- Top flange of an upright oil diffusion pump: it joins the pump to its inlet elbow and carries its weight.
- Joint: 4 inch ASA, 228.6 mm outside, eight 19 mm holes on 190.5 mm. The elbow's flange is flat, and the two meet metal to metal.
- Seal: O-ring 152 x 3.53 mm, vacuum inside.
- Barrel below: pipe 114.3 mm outside, up to 0.8 mm oversize, bore 108.3 mm.
- Cold cap's spider: ring 136 mm outside and 6 mm thick, which must lie below the seal face. Six M3 x 10 countersunk screws, vented because their holes are blind, hold it on a 124 mm circle, and its heat leaves through this flange.
- Bolts: M16 x 60. They also pass a 17 mm flange, a 3 mm washer, a 14.8 mm nut and, at four holes, a 5 mm hanger.
- Load: 278 N of pump, hung from those hangers.
- Yearly need: 200.

One face has to seal, hold the spider and meet the elbow's flange flat. I turn the flange from a laser-cut 304L blank and drill it. Face and groove are finished after the barrel is welded on, because the weld distorts them.

- **Thickness 18 mm.** With the hanger, the bolt passes 18 + 5 + 17 + 3 + 14.8 = 57.8 mm of its 60.
- **Groove.** It is 2.7 mm deep, so the cord is squeezed 0.83/3.53 = 24%. It is 4.8 mm wide, which leaves the rubber room to spread. Its inner wall is 152 mm, the ring's own bore, since outside air pushes the ring inward.
- **Recess.** At 136.4 x 6.5 mm it sinks the spider 0.5 mm below the seal face. Six blind M3 holes in its floor stop 3.5 mm short of the back.
- **Socket.** It is 115.4 mm wide and 8 mm deep, so an oversize pipe still enters with 0.3 mm to spare.

CAD program (OpenSCAD, mm):

```openscad
// Inlet flange.

$fn = 192;

PLAY = 0.2;
INLET_ASA = [228.6, 190.5, 8, 19, 152];  // 4 inch ASA
INLET_T = 18;
SOCKET = 8;
GROOVE_W = 4.8;
GROOVE_H = 2.7;
BARREL_D = 114.3;
PIPE_WALL = 3;
PIPE_PLAY = 0.55;
SPIDER_D = 136;
SPIDER_Z = 6.5;
SPIDER_SCREW_R = 62;

eps = 0.01;

module rod(d, z0, z1) {
    translate([0, 0, z0]) cylinder(d = d, h = z1 - z0);
}

module chamfered_rod(d, h, c) {
    rotate_extrude()
        polygon([[0, 0], [d / 2 - c, 0], [d / 2, c],
                 [d / 2, h - c], [d / 2 - c, h], [0, h]]);
}

module polar(r, n, start) {
    for (i = [0 : n - 1])
        rotate([0, 0, start + i * 360 / n]) translate([r, 0, 0]) children();
}

// Socket-weld flange, drawn upside down: seal face on z = 0, barrel's socket at the top.
module flange(asa, thick, pipe, wall, recess, play) {
    difference() {
        chamfered_rod(asa[0], thick, 1);
        rod(recess[0], -eps, recess[1]);
        rod(pipe - 2 * wall, -eps, thick + eps);
        rod(pipe + 2 * play, thick - SOCKET, thick + eps);
        polar(asa[1] / 2, asa[2], 180 / asa[2])
            rod(asa[3], -eps, thick + eps);
    }
}

difference() {
    flange(INLET_ASA, INLET_T, BARREL_D, PIPE_WALL, [SPIDER_D + 2 * PLAY, SPIDER_Z], PIPE_PLAY);
    translate([0, 0, -eps])
        linear_extrude(GROOVE_H + eps)
            difference() {
                circle(INLET_ASA[4] / 2 + GROOVE_W);
                circle(INLET_ASA[4] / 2);
            }
    polar(SPIDER_SCREW_R, 6, 90) {
        rod(3, SPIDER_Z - eps, SPIDER_Z + 6);
        rod(2.5, SPIDER_Z, SPIDER_Z + 8);
    }
}
```
